We need a piece that closes the open end of a motor controller's housing on a drone and holds the four leads that enter there. The housing's rim is screwed metal to metal against a flat face, which has a round 36 mm opening that the leads come through. The opening's centre is at (0, 2.5) from the recess's centre, long way first.

Inside the rim is a recess 1.6 mm deep and 83 × 48 mm. Its four corners are cut back to 35 mm (long way) and 17.5 mm (short way) from the centre, to go round screw posts. Its floor is only a ledge 1.5 mm wide; behind it the housing is open.

Leads, from the recess's centre, long way first:
- 8 mm over the silicone at (0, −5.5) and (0, 5.5)
- 3 mm at (11, 13) and (4.5, 15.5)

The leads end on soldered boards and must not tug at them. Rain, dew and constant vibration. 960 a year.

One flat piece of rubber can seal the rim and steady the leads. EPDM stands weather and stays elastic. At 2 mm thick in a 1.6 mm recess it is squeezed by 0.4 mm, or 20%, and the metal rim sets that squeeze whatever the screws' torque.

The outline follows the recess with 0.2 mm of play all round, so it drops in without buckling and still covers 1.3 mm of the ledge.

The holes are 0.5 mm smaller than the leads: 7.5 mm for the two power leads and 2.5 mm for the signal leads. The rubber so seals round each lead and damps its sway, but it doesn't keep a pull off the solder joints. With a shear modulus of about 1.2 MPa, it presses on a power lead with 2 × 1.2 × 0.25 / 3.75 = 0.16 MPa over 50 mm², or 8 N. The lead so slips at less than 10 N, where a hand can pull with 50 N, and the soft sheet gives way long before the copper does. The pull therefore goes to a clamp on the drone's frame, which is asked of the hub's designer. From the opening the leads run through the arm's closed tube, so the clamp grips them where they come out of it in the hub. Each controller's four leads get one, lined with rubber and fastened through the two slots in the hub plate next to them. It must hold 50 N on each lead, or 200 N in all, with 10 mm of slack between clamp and bush. It guards the joints only while it is closed, so whoever draws the leads through the tube must let the housing follow. The hub has no such clamp yet. Until it has, a pull still reaches the solder joints, so the clamp must be there before this bush is made. The bush itself only seals and steadies.

A flat shape with plain holes can be cut from sheet with a steel-rule die, which is cheap enough for 960 a year.

CAD program (OpenSCAD, mm):

```openscad
// Lead bush.

$fn = 96;

ESC_W = 86;
ESC_H = 51;
ESC_WALL = 3;
ESC_HOLES = [for (x = [-38, 38], y = [-20.5, 20.5]) [x, y]];
ESC_POST = 4.5;
ESC_FILLET = 4.5;
RUBBER_T = 2;
BUSH_LAND = 1.5;
BUSH_PLAY = 0.2;
BUSH_GRIP = 0.5;
CAPACITOR_PITCH = 11;
SUPPLY_PADS = [[0, -CAPACITOR_PITCH / 2], [0, CAPACITOR_PITCH / 2]];
POWER_LEAD = 8;
COMMAND_LEAD = 3;
BUSH_HOLES = [
    for (pad = SUPPLY_PADS) [pad.x, pad.y, POWER_LEAD - BUSH_GRIP],
    for (at = [[11, 13], [4.5, 15.5]]) [at.x, at.y, COMMAND_LEAD - BUSH_GRIP]
];  // plus, minus, serial, throttle

POST_FILLET = 1;
eps = 0.01;

// The room in the controller's housing, between its four posts.
module esc_room(inset = 0) {
    x = ESC_W / 2 - ESC_WALL - inset;
    y = ESC_H / 2 - ESC_WALL - inset;
    post = [for (size = ESC_HOLES[3]) size - ESC_POST - inset];

    offset(r = -POST_FILLET) offset(delta = POST_FILLET)
        offset(r = ESC_FILLET) offset(delta = -ESC_FILLET)
            union() {
                square([2 * post.x, 2 * y], center = true);
                square([2 * x, 2 * post.y], center = true);
            }
}

// It seals the housing against the flat face and steadies the four leads; a clamp in the drone's hub must take their pull.
module lead_bush() {
    difference() {
        linear_extrude(RUBBER_T)
            esc_room(BUSH_PLAY - BUSH_LAND);
        for (hole = BUSH_HOLES)
            translate([hole.x, hole.y, -eps])
                cylinder(d = hole.z, h = RUBBER_T + 2 * eps);
    }
}

lead_bush();
```
